- Inboard wall of a track frame; it joins hull, drive, bogies and idler guides. 60 a year.
- Places are y/z in mm: back from the machine's nose, up from the floor.
- 40 mm square beams pass through: 700/220, 1020/220.
- M10 bogie bolts: 610/105, 1090/105.
- 12 mm spigots: stops 523.4/155, 686.6/169.3, 1013.4/169.3, 1176.6/155; slide bars 740/319, 1040/319; ramp bars 364.9/167.2, 399.9/131.6.
- Bulkhead tabs, 30 high, 5 thick: 925/277, 1185/277.
- Bearing cheek, set by 10 mm jig pins: 376/259, 376/295.
- Welded flat against it: stays 440/210, 1185/210; spacer 450/271; tension block 802/277; chain jack 493/265.
- Motor plate at 583/265 slides -3 to +12 in y: M8 clamps 132 x 30, 13 mm screw heads on a 100 circle, 52 mm pinion hub.
- A spanner must reach nuts at 786/277.
- Loads: 1.4 kN sideways per bogie; chain pull 1.9 kN at rated torque, 3.8 kN at peak. Mud.

Nearly everything in the track frame takes its place from this plate, so I laser-cut it from 4 mm S235. The holes then do the jig's work: 12.2 mm for the spigots, 0.2 mm of play a side round the bulkhead tabs, and 0.5 mm round the beams, which are stock tube.

The main body ends at z = 185. Two lugs reach down to the bogie bolts and widen upward to 280 mm in front and about 250 mm behind, because the side load bends them most near the top. I estimate some 190 MPa there, still to be tested.

Around the motor every opening is a slot with 15 mm of travel: 9 mm wide for the clamps, 15 mm for the screw heads and 56 mm for the pinion's hub. So the motor can move to tension the chain while its plate stays flat on this one.

Round ears of 13 mm radius give the slide bars steel above their holes. Large windows save weight, and the first lets the spanner in.

The model, in CadQuery:

```python
"""Inner track plate, drawn flat: X is the brief's y, and Y is its z, from the same origin."""

from math import acos, atan2, cos, degrees, hypot, pi, radians, sin
import cadquery as cq

TUBE = 20
HULL_BOTTOM = 180
SILL_TOP = HULL_BOTTOM + TUBE
FIT = 0.2  # play: on each side of a bulkhead's tab, but over the whole diameter of a spigot
TUBE_FIT = 0.5
BEAM = 40
BEAM_R = 4
BEAM_YS = (700, 1020)
BEAM_HOLES = [(y, SILL_TOP + BEAM / 2 + TUBE_FIT) for y in BEAM_YS]  # the beam rests on the hole's lower edge
CLEAR = {4: 4.5, 8: 9, 10: 11, 16: 17}  # clearance holes by thread
BELT_T = 8
BELT_PITCH = 50.5
LUG_H = 18
TEETH = 11
PITCH_R = TEETH * BELT_PITCH / (2 * pi)
DRIVE_Y, SHAFT_Z = 304, 277
IDLER_Y = 1396
SKIRT = ((DRIVE_Y - 6, 226), (DRIVE_Y - 6, 218))  # shields the chain from the hull's side
PLATE_T = 4
PLATE_FRONT, PLATE_REAR, PLATE_TOP, PLATE_BOTTOM = 365, 1202, 325, 185
PLATE_WINDOWS, PLATE_WINDOW_H = ((761, 56), (866, 90), (965, 54), (1112, 104)), 96  # middle and length; a spanner reaches the tension screw by the first
LUG_FOOT, LUG_TOP, LUG_HEEL, LUG_WINDOW, LUG_WINDOW_UP = 24, 140, 25, (100, 44), 62  # the lugs that carry a bogie and its stop pins
JIG_HOLES, JIG_D = [(72, -18), (72, 18)], 10.2  # two pins through both cheeks and plates hold them in line for welding
BULKHEAD_YS = (925, 1185)
BULKHEAD_T = 5
BULKHEAD_TAB = 30
SLIDE_YS = (740, 1040)
SLIDE_BAR_Z = 319
SLIDE_EAR_R = 13
RAMP_MIDDLE = 146
RAMP_BAR_HALF = 25
RAMP_BAR_IN = 55
RAMP_EDGE = 12
RAMP_WINDOW_IN, RAMP_WINDOW_D = 88, 42
WHEEL_D = 134
TYRE_SQUEEZE = 0.5  # under the empty platform's weight
WHEEL_Z = LUG_H + BELT_T + WHEEL_D / 2 - TYRE_SQUEEZE
BOGIE_YS, BOGIE_HALF, PIVOT_Z = (610, 1090), 150, 105
BOGIE_ROCK = 10
PIN_BOLT_HOLE = 10.5  # ISO 273 fine; an M10 in each end clamps the pin between the track plates, so that both lugs take the bogie's side load
STOP_R = 100
STOP_ANGLE = 30
SPIGOT_D = 12
MOTOR_Y = 583
MOTOR_Z = 265
MOTOR_PCD = 100
MOTOR_SLIDE = (-3, 12)  # to fit the chain, and to take up 2.7 % of wear
SLIDE_L, SLIDE_MIDDLE = MOTOR_SLIDE[1] - MOTOR_SLIDE[0], MOTOR_Y + sum(MOTOR_SLIDE) / 2
MOTOR_CLAMPS, HEAD_SLOT, HUB_SLOT = (132, 30), 15, 56  # its four bolts stand clear of chain and pinion
SIDES = {-1: "left", 1: "right"}


def polar(r, angle, about=(0, 0)):
    return about[0] + r * cos(radians(angle)), about[1] + r * sin(radians(angle))


def corners(size, about=(0, 0)):
    return [(about[0] + a * size[0] / 2, about[1] + b * size[1] / 2) for a in (-1, 1) for b in (-1, 1)]


def ring_of_four(d, about=(0, 0)):
    return [polar(d / 2, 45 + 90 * k, about) for k in range(4)]


def loop(circles):
    """A taut loop, clockwise round (y, z, radius): for each circle, the directions in which it runs on and off."""
    off = []
    for (y0, z0, r0), (y1, z1, r1) in zip(circles, circles[1:] + circles[:1]):
        off.append(degrees(atan2(z1 - z0, y1 - y0) + acos((r0 - r1) / hypot(y1 - y0, z1 - z0))))
    return [(c, off[k - 1], off[k - 1] - (off[k - 1] - off[k]) % 360) for k, c in enumerate(circles)]


WHEEL_PITCH_R = (WHEEL_D + BELT_T) / 2 - TYRE_SQUEEZE
BELT_PATH = loop([(DRIVE_Y, SHAFT_Z, PITCH_R), (IDLER_Y, SHAFT_Z, PITCH_R),
                  (BOGIE_YS[1] + BOGIE_HALF, WHEEL_Z, WHEEL_PITCH_R), (BOGIE_YS[0] - BOGIE_HALF, WHEEL_Z, WHEEL_PITCH_R)])
RAMP_ANGLE = BELT_PATH[0][1]  # the way that the front ramp faces


def on_ramp(along, inside):
    """A place in y and z: so far down from the middle of the ramp's shoe, and so far inside the belt's pitch line."""
    return polar(RAMP_MIDDLE + along, RAMP_ANGLE + 90, polar(PITCH_R - inside, RAMP_ANGLE, (DRIVE_Y, SHAFT_Z)))


RAMP_BARS = [on_ramp(s * RAMP_BAR_HALF, RAMP_BAR_IN) for s in SIDES]


def stop_places(end):
    """The stop pins of the front (-1) or rear (1) bogie, in y and z: the one that holds it level, then the one that ends its rock."""
    pivot = (BOGIE_YS[end > 0], PIVOT_Z)
    return [polar(STOP_R, 90 - end * (90 - STOP_ANGLE), pivot), polar(STOP_R, 90 + end * (90 - STOP_ANGLE - BOGIE_ROCK), pivot)]


def rounded_block(length, height, r, middle):
    return cq.Workplane("XY").center(*middle).rect(length, height).extrude(PLATE_T).edges("|Z").fillet(r)


lower = on_ramp(RAMP_BAR_HALF + RAMP_EDGE, RAMP_BAR_IN - RAMP_EDGE)
front, rear = BOGIE_YS
foot = PIVOT_Z - LUG_FOOT
slide_bars = [(y, SLIDE_BAR_Z) for y in SLIDE_YS]
motor = (SLIDE_MIDDLE, MOTOR_Z)

# outline, with both lugs
part = (
    cq.Workplane("XY")
    .polyline([
        (PLATE_FRONT, SKIRT[0][1]), *SKIRT, lower,
        (front - LUG_TOP, PLATE_BOTTOM), (front - LUG_FOOT, foot), (front + LUG_FOOT, foot), (front + LUG_TOP, PLATE_BOTTOM),
        (rear - LUG_TOP, PLATE_BOTTOM), (rear - LUG_FOOT, foot), (rear + LUG_FOOT, foot), (PLATE_REAR, PLATE_BOTTOM - LUG_HEEL),
        (PLATE_REAR, PLATE_TOP), (PLATE_FRONT, PLATE_TOP),
    ])
    .close()
    .extrude(PLATE_T)
)
part = part.edges("|Z").edges("<Y").fillet(20)
part = (
    part.edges("|Z")
    .filter(lambda e: e.Center().x <= front - LUG_TOP + 0.01 and e.Center().y <= PLATE_BOTTOM + 0.01)
    .fillet(RAMP_EDGE - 2)
)
part = part.pushPoints(slide_bars).circle(SLIDE_EAR_R).extrude(PLATE_T)

# bogies, pins and ramp
part = (
    part.pushPoints([(y, PIVOT_Z) for y in BOGIE_YS]).circle(PIN_BOLT_HOLE / 2).cutBlind(PLATE_T)
    .pushPoints([(y, PIVOT_Z + LUG_WINDOW_UP) for y in BOGIE_YS]).slot2D(*LUG_WINDOW).cutBlind(PLATE_T)
    .pushPoints([*stop_places(-1), *stop_places(1), *RAMP_BARS, *slide_bars]).circle((SPIGOT_D + FIT) / 2).cutBlind(PLATE_T)
    .pushPoints([(DRIVE_Y + a, SHAFT_Z + b) for a, b in JIG_HOLES]).circle(JIG_D / 2).cutBlind(PLATE_T)
    .pushPoints([on_ramp(0, RAMP_WINDOW_IN)]).circle(RAMP_WINDOW_D / 2).cutBlind(PLATE_T)
)

# windows, bulkheads and beams
for y, length in PLATE_WINDOWS:
    part = part.cut(rounded_block(length, PLATE_WINDOW_H, 20, (y, (PLATE_TOP + PLATE_BOTTOM) / 2)))
part = (
    part.pushPoints([(y, SHAFT_Z) for y in BULKHEAD_YS])
    .rect(BULKHEAD_T + 2 * FIT, BULKHEAD_TAB + 2 * FIT)
    .cutBlind(PLATE_T)
)
for place in BEAM_HOLES:
    part = part.cut(rounded_block(BEAM + 2 * TUBE_FIT, BEAM + 2 * TUBE_FIT, BEAM_R, place))

# motor
part = (
    part.pushPoints([motor]).slot2D(SLIDE_L + HUB_SLOT, HUB_SLOT).cutBlind(PLATE_T)
    .pushPoints(ring_of_four(MOTOR_PCD, motor)).slot2D(SLIDE_L + HEAD_SLOT, HEAD_SLOT).cutBlind(PLATE_T)
    .pushPoints(corners(MOTOR_CLAMPS, motor)).slot2D(SLIDE_L + CLEAR[8], CLEAR[8]).cutBlind(PLATE_T)
)

result = part
```
